- Fixed half of a drone's rotor motor: it holds stator and bearings on the arm's tip.
- Datum: mounting face z = 0, motor axis, up positive.
- Mount: four 6.6 mm holes on a 120 mm circle, 45 degrees off the arm, screwed from below. Its top reaches 50 mm to either side of the arm's axis and has a 36 mm opening round the shaft.
- Two sealed bearings 20 x 42 x 12 at z 0 to 12 and 30 to 42, with spacers between.
- Stator: bore 52 mm, z 18 to 45; its windings hang down to z 14.
- Three phase leads pass down 54 mm from the axis, 11 mm apart.
- A rotating ring, 150 mm outside, starts at z 11.5. The rotor's hub, 27 mm outside, reaches down to the upper bearing, and the screw bosses round it down to z 48.
- Loads: 540 N of lift through the bearings, 37 N m peak torque on the stator.
- Rain, spray mist; the windings need cooling air.
- 20,000 a year.

Plate and tower are one casting in A380, so stator and bearings share an axis that is turned after casting. Only the bearing bore, the stator's seat and the foot get stock; apart from the four threads, the rest stays as cast.

The tower is 52 mm outside and 42 mm inside, a 5 mm wall. The bearings go in from below, up to a lip at its top, 3 mm thick with a 36 mm bore. The lift pushes against it, so no circlip or adhesive carries the rotor.

The plate is only 2.5 mm thick. A rim up to z = 10.5, 1 mm below the rotating ring, and four ribs stiffen it. The ribs run out to 13 mm bosses with M6 threads. There 37 N m gives 37 / 0.06 / 4 = 154 N a screw, and the lift 135 N.

Two windows, 20 x 32 mm, pass the leads on either side. Two larger openings, 40 to 67.5 mm to either side of the arm's axis, let cooling air up to the windings; the mount covers their inner 10 mm.

The part in CadQuery (millimetres):

```python
"""Motor base. Its mounting face, the brief's z = 0, is drawn at z = 54; the arm runs along x."""

import cadquery as cq

MOUNT_TOP = 54
MOTOR_SCREW_R = 60
PHASE_X = -54
STATOR_Z = 72
STATOR_BORE = 52
MOTOR_BEARING, BEARING_Z = (20, 42, 12), (54, 84)  # 6004
TOWER_TOP = BEARING_Z[1] + MOTOR_BEARING[2]

seat, tower = MOTOR_BEARING[1] / 2, STATOR_BORE / 2

part = (
    cq.Workplane("XZ")
    .polyline([
        (seat, MOUNT_TOP), (73, MOUNT_TOP), (72.7, 64.5), (70.8, 64.5), (70.5, 56.5), (27.6, 56.5), (27.3, STATOR_Z), (tower, STATOR_Z),
        (tower, TOWER_TOP + 3), (18, TOWER_TOP + 3), (18.1, TOWER_TOP), (seat, TOWER_TOP),
    ])
    .close()
    .revolve(360, (0, 0, 0), (0, 1, 0))
    .edges("%CIRCLE")
    .filter(lambda e: abs(e.Center().z - 56.5) < 0.01)
    .fillet(1)
)

ribs = (
    cq.Workplane("XY", origin=(0, 0, 56))
    .polarArray((27 + 71.5) / 2, 45, 360, 4)
    .rect(71.5 - 27, 2.8)
    .extrude(6, taper=2)
)
bosses = (
    cq.Workplane("XY", origin=(0, 0, 56))
    .polarArray(MOTOR_SCREW_R, 45, 360, 4)
    .circle(13 / 2)
    .extrude(7, taper=2)
)
part = part.union(ribs).union(bosses)

phase_opening = (
    cq.Workplane("XY", origin=(PHASE_X - 1, 0, 53))
    .placeSketch(cq.Sketch().rect(20, 32).vertices().fillet(4))
    .extrude(5, taper=-2)
)
vent_outline = (
    cq.Sketch()
    .polygon([(25, 40), (29, 61), (10, 67.5), (-10, 67.5), (-29, 61), (-25, 40), (25, 40)])
    .vertices(">Y")
    .fillet(20)
    .reset()
    .vertices("<Y or >X or <X")
    .fillet(3)
)
vent = cq.Workplane("XY", origin=(0, 0, 53)).placeSketch(vent_outline).extrude(5, taper=-2)  # cooling air comes in beside the mount
for angle in (0, 180):
    part = part.cut(phase_opening.rotate((0, 0, 0), (0, 0, 1), angle))
    part = part.cut(vent.rotate((0, 0, 0), (0, 0, 1), angle))

screw_holes = (
    cq.Workplane("XY", origin=(0, 0, MOUNT_TOP))
    .polarArray(MOTOR_SCREW_R, 45, 360, 4)
    .circle(6 / 2)
    .extrude(10)
)
result = part.cut(screw_holes)
```
